This pulley drives a leg's ball screw through a toothed belt, at 4.5 Nm peak, 2.7 Nm rated and up to 4,300 rpm in both directions. The ratio is settled: 22 teeth here, 39 on the screw.

Heights are from the floor of the belt tray:
- The motor shaft is 8 mm in diameter and ends at 21 mm. Its 2 × 2 × 12 key lies from 1 to 13 mm.
- The belt is HTD 5M, 15 mm wide, with its middle at 15.5 mm. It needs 2 mm of side play.
- Two separate flange rings, 22 mm bore and 1.5 mm thick, guide the belt, one at each side.
- A fixed guard lies over the pulley at 26.4 mm.

The pulley must not creep along the shaft. Ten a year.

At 4.5 Nm the belt pulls 4.5 / 0.0175 m = 257 N, and the key pushes at 4.5 / 0.004 m = 1.1 kN. On about 8 mm² of keyway wall that is 140 MPa, which 7075 bears easily.

The body is turned, the 22 grooves are milled and the keyway is broached. Fixed flanges at both ends would shut the cutter out of the grooves, so the teeth are open at both ends. Beside them are seats of 22.07 mm, on which the 22 mm flange rings are pressed.

The toothed face is 17 mm wide, the belt plus its 2 mm of play. Below it a 17 mm hub, 5 mm long, takes an M3 set screw that bears on the key and stops creep. The pulley is 25 mm long; standing 0.5 mm off the tray, it clears the guard by 0.9 mm.

CAD program (build123d, mm):

```python
"""Slide motor pulley. z = 0 is its underside, 0.5 mm above the floor of the belt tray."""

import math
from functools import cache
from types import SimpleNamespace as Sizes
from build123d import *

PITCH = {2.5: 0.45, 3: 0.5, 4: 0.7, 5: 0.8, 6: 1, 8: 1.25}
TIGHT = 0.035  # the flange seats are twice this over their rings' bore, on the diameter
KEYS = {2: Sizes(shaft=1.2, hub=1, long=12), 3: Sizes(shaft=1.8, hub=1.4, long=18)}  # DIN 6885 A, by width
MOTOR_SHAFT_D = 8
HTD = Sizes(pitch=5, pitch_line=0.57, back=1.6, gap=3.2, deep=2.2, tip=0.5, flare=7)  # 5M
SLIDE_MOTOR_TEETH = 22
PULLEY_HUB = 5
MOTOR_HUB_D = 17
SLIDE_FACE_WIDTH = 17
SLIDE_FLANGE = 1.5
FLANGE_SEAT = 22


def pulley_d(teeth, form=HTD):
    return teeth * form.pitch / math.pi - 2 * form.pitch_line


X = Vector(1, 0, 0)
Z = Vector(0, 0, 1)
UNDER = (Align.CENTER, Align.CENTER, Align.MAX)
CUT = Mode.SUBTRACT


def polar(r, angle):
    return r * math.cos(math.radians(angle)), r * math.sin(math.radians(angle))


def on(out, points):
    """Places at these points of a face that looks along out."""
    return [Plane(origin=p, z_dir=out).location for p in points]


def wrapped(*circles):
    """The outline of a string laid anticlockwise round circles (x, y, r): a negative r is a hollow, 0 a corner."""
    normals = []
    for (x0, y0, r0), (x1, y1, r1) in zip(circles, circles[1:] + circles[:1]):
        lean = math.acos(max(-1, min(1, round((r0 - r1) / math.hypot(x1 - x0, y1 - y0), 12))))
        normals.append(math.atan2(y1 - y0, x1 - x0) - lean)
    touch = lambda c, a: Vector(c[0] + c[2] * math.cos(a), c[1] + c[2] * math.sin(a))
    with BuildSketch(mode=Mode.PRIVATE) as sketch:
        with BuildLine():
            for k, c in enumerate(circles):
                way = math.copysign(1, c[2])
                sweep = way * ((way * (normals[k] - normals[k - 1])) % math.tau)
                start, end, onward = touch(c, normals[k - 1]), touch(c, normals[k]), touch(circles[(k + 1) % len(circles)], normals[k])
                if (end - start).length > 1e-5:
                    ThreePointArc(start, touch(c, normals[k - 1] + sweep / 2), end)
                if (onward - end).length > 1e-5:
                    Line(end, onward)
        make_face()
    return sketch.sketch


def rounded(*corners):
    """An anticlockwise polygon (x, y, corner radius)."""
    circles = []
    for before, (x, y, r), after in zip(corners[-1:] + corners[:-1], corners, corners[1:] + corners[:1]):
        a, b = Vector(before[0] - x, before[1] - y).normalized(), Vector(after[0] - x, after[1] - y).normalized()
        centre = Vector(x, y) + (a + b) * (r / abs(a.cross(b).Z))
        circles.append((centre.X, centre.Y, r if a.cross(b).Z < 0 else -r))
    return wrapped(*circles)


def oblong(x0, x1, y0, y1, r=0):
    (x0, x1), (y0, y1) = sorted((x0, x1)), sorted((y0, y1))
    return rounded((x0, y0, r), (x1, y0, r), (x1, y1, r), (x0, y1, r))


def disc(d, x=0, y=0):
    with BuildSketch(mode=Mode.PRIVATE) as sketch:
        with Locations((x, y)):
            Circle(d / 2)
    return sketch.sketch


def slab(sketch, start, end, along=Z, mode=Mode.ADD):
    """Extrudes a sketch between two values of an axis. Its coordinates are (x, y) along Z, (y, z) along X, (x, z) along Y."""
    plane = Plane.XY if along == Z else Plane.YZ if along == X else Plane.XZ
    extrude(Pos(along * min(start, end)) * (plane * sketch), abs(end - start), dir=along, mode=mode)


def turned(*points, mode=Mode.ADD, at=Pos()):
    """Revolves a section about Z. A point is (diameter, z), or (diameter, z, chamfer)."""
    corners, spots = [], [Vector(p[0] / 2, p[1]) for p in points]
    for k, (p, spot) in enumerate(zip(points, spots)):
        corners += [spot + (spots[j % len(spots)] - spot).normalized() * p[2] for j in (k - 1, k + 1)] if len(p) > 2 else [spot]
    with BuildSketch(Plane.XZ, mode=Mode.PRIVATE) as section:
        Polygon(*corners, align=None)
    revolve(at * section.sketch, Axis.Z.located(at), mode=mode)


def drill(places, d, depth):
    with Locations(*places):
        Cylinder(d / 2, depth, align=UNDER, mode=CUT)


def tap(places, m, depth, blind=True):
    drill(places, m, depth)
    if blind:
        drill(places, round(m - PITCH[m], 2), depth + 3 * PITCH[m])


def keyway(wide, d, start, end):
    slab(oblong(0, d / 2 + KEYS[wide].hub, -wide / 2 - 0.01, wide / 2 + 0.01), start, end, mode=CUT)


def groove(d, form):
    """A groove on +x in a pulley of that diameter: how far out its root circle's centre lies, and the centre of the tip's rounding beside it."""
    root, flank = Vector(d / 2 - form.deep + form.gap / 2, 0), Vector(*polar(1, form.flare))
    start = root + Vector(*polar(form.gap / 2 + form.tip, 90 + form.flare))
    along = start.dot(flank)
    return root.X, start + flank * (math.sqrt(along**2 + (d / 2 - form.tip) ** 2 - start.length**2) - along)


def add_teeth(teeth, core, start, end, form=HTD):
    """The toothed rim round a core of that diameter."""
    d, circles = pulley_d(teeth, form), []
    root, tip = groove(d, form)
    aside = math.degrees(math.atan2(tip.Y, tip.X))
    for k in range(teeth):
        angle = 360 * k / teeth
        circles += [(*polar(tip.length, angle - aside), form.tip), (*polar(root, angle), -form.gap / 2), (*polar(tip.length, angle + aside), form.tip), (0, 0, d / 2)]
    slab(wrapped(*circles) - disc(core), start, end)


def fix_pulley(key, bore, start, end, hub_d, hub_z):
    """A keyway through the bore, and a set screw on the key."""
    keyway(key, bore, start, end)
    tap(on(X, [(hub_d / 2, 0, hub_z)]), 3, (hub_d - bore) / 2 + 1, blind=False)


@cache
def make_slide_motor_pulley():
    """A flange is pressed on at each end of its teeth; the belt has 2 mm of play between them."""
    step, start = FLANGE_SEAT + 2 * TIGHT, PULLEY_HUB + SLIDE_FLANGE
    end = start + SLIDE_FACE_WIDTH + SLIDE_FLANGE
    with BuildPart() as pulley:
        turned((MOTOR_SHAFT_D, 0, 0.3), (MOTOR_HUB_D, 0), (MOTOR_HUB_D, PULLEY_HUB), (step, PULLEY_HUB, 0.3), (step, end, 0.3), (MOTOR_SHAFT_D, end))
        add_teeth(SLIDE_MOTOR_TEETH, step, start, start + SLIDE_FACE_WIDTH)
        fix_pulley(2, MOTOR_SHAFT_D, 0, end, MOTOR_HUB_D, PULLEY_HUB / 2)
    return pulley.part


result = make_slide_motor_pulley()
```
